- Four of these hold a robot's thin plastic body cover to its steel deck.
- Datum: the deck's top face at its straight side edge. The part stands there, with its outer face flush with the edge.
- Cover screw: M5 x 16, level, 19 mm above the deck, driven from outside. About 8 mm of it reaches past the lug's outer face.
- Between cover and lug sits a soft washer, 10 mm across.
- Load: someone leans on the cover, 200 N sideways at one screw.
- The cover comes off for service, so the thread is used again and again.
- Needed: 800 a year.

A thread that is used often should be in steel, and it should need no loose nut behind a closed cover. So each lug is a small upright plate of S235 with its own M5 thread.

Six millimetres gives the screw 7.5 turns, and the screw's end comes just through. With 200 N at 19 mm, the root of the 30 mm wide plate sees 3.8 N m / 180 mm3 = 21 MPa, so the weld is not pressed either.

The plate is 32 mm high, which leaves 13 mm above the screw's axis. Its upper corners are rounded to 8 mm. It is flat, so laser cutting and tapping finish it before it is welded to the deck and powder coated. The thread is plugged for the coating, as powder in it would keep the screw out.

CAD program (build123d, mm):

```python
"""Shell lug. z = 0 is the deck's top face; y = 0 is the middle of the plate, 3 mm in from the deck's edge."""

import math
from build123d import *

DECK_Z = 262
DECK_T = 10
DECK_TOP = DECK_Z + DECK_T
LUG = (30, 6, 32)
SHELL_SCREW_Z = 291


def outline(corners, radius=0):
    """A face through corners (x, y) or (x, y, radius)."""
    face = Face(Wire.make_polygon([c[:2] for c in corners]))
    for c in corners:
        if r := c[2] if len(c) > 2 else radius:
            face = face.fillet_2d(r, [min(face.vertices(), key=lambda v: math.dist((v.X, v.Y), c[:2]))])
    return face if face.normal_at().Z > 0 else -face


with BuildPart() as lug:
    with BuildSketch(Plane.XZ):
        add(outline([(-LUG[0] / 2, 0), (LUG[0] / 2, 0), (LUG[0] / 2, LUG[2], 8), (-LUG[0] / 2, LUG[2], 8)]))
        with Locations((0, SHELL_SCREW_Z - DECK_TOP)):
            Circle(5 / 2, mode=Mode.SUBTRACT)
    extrude(amount=LUG[1] / 2, both=True)

result = lug.part
```
